- One link of a robot's endless track; 80 make a loop, and each hinges to the next at 7.7 mm pitch.
- Datum: the middle of the track's width, outboard positive; heights from the pin line.
- Pin: 1.2 mm steel shank, 39 mm long, with a knurled 1.6 mm neck, 2 mm long, under its head. It goes in from outboard, must stay put, and can be pushed out again.
- Sprocket: two 2 mm discs at ±13.5. Teeth are 3.9 mm wide along the track and reach 3 mm past the pin line toward the tread; they push on the hinge.
- Road wheels, 50 mm across, run on the inside and have a groove from -2.5 to +12 that must steer the track.
- Pull up to 38 N; up to 32.5 N under a wheel; about 18° of bend at each hinge.
- The pitch must hold on damp floors. 320,000 a year.

Damp rules out nylon, which swells; acetal keeps its pitch and slides well on steel. At 320,000 a year it is moulded. The halves part in the plane of the pins, and side cores form the pin holes.

Five knuckles of one link mesh with four of the next, 0.25 mm apart. The four turning knuckles total 19.5 mm, so 38 N presses on the pin with only 1.6 MPa. The outermost knuckle has a 1.52 mm hole that the pin's neck bites into. The other holes are 1.3 mm in the pin's own link and 1.45 mm where it turns. Both are offset inward by their play, so the taut pitch is exactly 7.7 mm.

Windows 3.6 mm wide let the teeth reach the barrels, with 0.8 mm a side. Two horns, 4.5 mm high, run in the wheels' groove with 0.4 mm of play.

A cross rib, 4.3 mm above the pin line, forms the tread. The shoe stands back 0.6 mm from the next link's middle knuckle, where the gate leaves its scar.

The part in CadQuery (millimetres):

```python
"""Track link. x across, outboard positive; its own pin at y = 0, the next link's at y = PITCH; the tread faces +z."""

import math

import cadquery as cq

SHEET = 2
TRACK_X, TRACK_W = 108, 42
PITCH = 7.7
KNUCKLE_R, HINGE_GAP, SHOE_W, SHOE_TOP = 1.7, 0.25, 39, 1.1
OWN_KNUCKLES = [(-19.5, -16.75), (-10.25, -6.25), (-2, 2), (6.25, 10.25), (16.75, 19.5)]
FREE_KNUCKLES = [(-16.5, -10.5), (-6, -2.25), (2.25, 6), (10.5, 16.5)]
GATE_GAP = 0.6  # the shoe stands back from the next link's middle knuckle, which bears the gate's scar
RIB_TOP, RIB_ROOT_W, RIB_TOP_W, RIB_END_R = 4.3, 2.4, 1.6, 2
RIB_NOTCH_PITCH, RIB_NOTCH_R, RIB_NOTCH_DEPTH = 8.5, 1.2, 0.4
WINDOW_W, WINDOW_TOP = 3.6, 3.3  # for the sprocket's teeth: 0.8 a side takes the horns' play and the shaft's end play
HORN_PLAY, HORN_H, HORN_ROOT, HORN_TIP = 0.4, 4.5, (1.8, 3.4), (1.2, 1.2)  # guide horns between the wheels' rims
PIN_D = 1.2
NECK_HOLE = 1.52
PIN_SLIP, PIN_FREE = 1.3, 1.45  # the shank slides through its own link and turns in the last one
SLIP_Y, FREE_Y = (PIN_SLIP - PIN_D) / 2, PITCH - (PIN_FREE - PIN_D) / 2  # both holes lie inward by their play, so a taut track has the sprocket's pitch
DRAFT = 1
OUTER_FACE_X, OUTER_RIM_W = 130, 10  # the rim's back edge stops the horns short of the outer sprocket disc
INNER_FACE_X, INNER_RIM_W = 89, 16.5
HORN_XS = (INNER_FACE_X + INNER_RIM_W + HORN_PLAY + HORN_ROOT[0] / 2 - TRACK_X, OUTER_FACE_X - OUTER_RIM_W - HORN_PLAY - HORN_ROOT[0] / 2 - TRACK_X)
POST_L = 25
CHAMFER = 0.3


def either_side(x, y):
    return [(x, y), (-x, y)] if x else [(0, y)]


def hinge_mouths():
    """The lead-ins where a pin enters each row of knuckles."""
    mouths = cq.Workplane("XY")
    for spans, y, hole in ((OWN_KNUCKLES, 0, NECK_HOLE), (FREE_KNUCKLES, FREE_Y, PIN_FREE)):
        start = cq.Vector(spans[-1][1] - CHAMFER, y, 0)
        mouths = mouths.add(cq.Solid.makeCone(hole / 2, hole / 2 + CHAMFER, CHAMFER, start, cq.Vector(1, 0, 0)))
    return mouths.vals()


middle, shoe_h = PITCH / 2, KNUCKLE_R + SHOE_TOP
rows = ((OWN_KNUCKLES, 0), (FREE_KNUCKLES, PITCH))

rib_top_l = TRACK_W - 2 * RIB_TOP * math.tan(math.radians(3 * DRAFT))
outline = (
    cq.Workplane("XZ", origin=(0, middle, 0))
    .polyline([(-TRACK_W / 2, 0), (TRACK_W / 2, 0), (rib_top_l / 2, RIB_TOP), (-rib_top_l / 2, RIB_TOP)])
    .close()
    .extrude(RIB_ROOT_W, both=True)
    .edges("|Y")
    .edges(">Z")
    .fillet(RIB_END_R)
)
notches = (
    cq.Workplane("XZ", origin=(0, middle, RIB_TOP + RIB_NOTCH_R - RIB_NOTCH_DEPTH))
    .rarray(RIB_NOTCH_PITCH, 1, 3, 1)
    .circle(RIB_NOTCH_R)
    .extrude(RIB_ROOT_W, both=True)
)
rib = (
    cq.Workplane("YZ")
    .polyline([(middle - RIB_ROOT_W / 2, 0), (middle + RIB_ROOT_W / 2, 0), (middle + RIB_TOP_W / 2, RIB_TOP), (middle - RIB_TOP_W / 2, RIB_TOP)])
    .close()
    .extrude(TRACK_W / 2, both=True)
    .intersect(outline.cut(notches))
)

# shoe, with a web out to each knuckle
link = cq.Workplane("XY", origin=(0, middle, -KNUCKLE_R)).rect(SHOE_W, PITCH - 2 * (KNUCKLE_R + HINGE_GAP)).extrude(shoe_h)
for spans, y in rows:
    for x0, x1 in spans:
        web = cq.Workplane("XY", origin=((x0 + x1) / 2, (y + middle) / 2, -KNUCKLE_R)).rect(x1 - x0, middle).extrude(shoe_h)
        link = link.union(web)
link = link.union(rib)

# windows for the sprocket's teeth
link = link.cut(
    cq.Workplane("XY", origin=(0, 0, -KNUCKLE_R))
    .pushPoints(either_side((POST_L + SHEET) / 2, middle))
    .rect(WINDOW_W, PITCH)
    .extrude(KNUCKLE_R + WINDOW_TOP)
)

# knuckles and their pin holes
for spans, y in rows:
    for x0, x1 in spans:
        knuckle = cq.Workplane("XY").cylinder(x1 - x0, KNUCKLE_R).rotate((0, 0, 0), (0, 1, 0), 90)
        link = link.union(knuckle.translate(((x0 + x1) / 2, y, 0)))
for y, hole in ((SLIP_Y, PIN_SLIP), (FREE_Y, PIN_FREE)):
    link = link.cut(cq.Workplane("YZ").center(y, 0).circle(hole / 2).extrude(TRACK_W / 2, both=True))
link = link.cut(cq.Workplane("YZ", origin=(OWN_KNUCKLES[-1][0], 0, 0)).circle(NECK_HOLE / 2).extrude(TRACK_W / 2))
for mouth in hinge_mouths():
    link = link.cut(cq.Workplane(obj=mouth))

# guide horns
for x in HORN_XS:
    horn = (
        cq.Workplane("XY", origin=(x, middle, -KNUCKLE_R))
        .rect(*HORN_ROOT)
        .workplane(offset=-HORN_H)
        .rect(*HORN_TIP)
        .loft(ruled=True)
    )
    link = link.union(horn)

# room for the next link's gate scar, between the middle two free knuckles
link = link.cut(
    cq.Workplane("XY", origin=(0, PITCH, 0))
    .box(FREE_KNUCKLES[2][0] - FREE_KNUCKLES[1][1], 2 * (KNUCKLE_R + GATE_GAP), 2 * HORN_H)
)

result = link
```
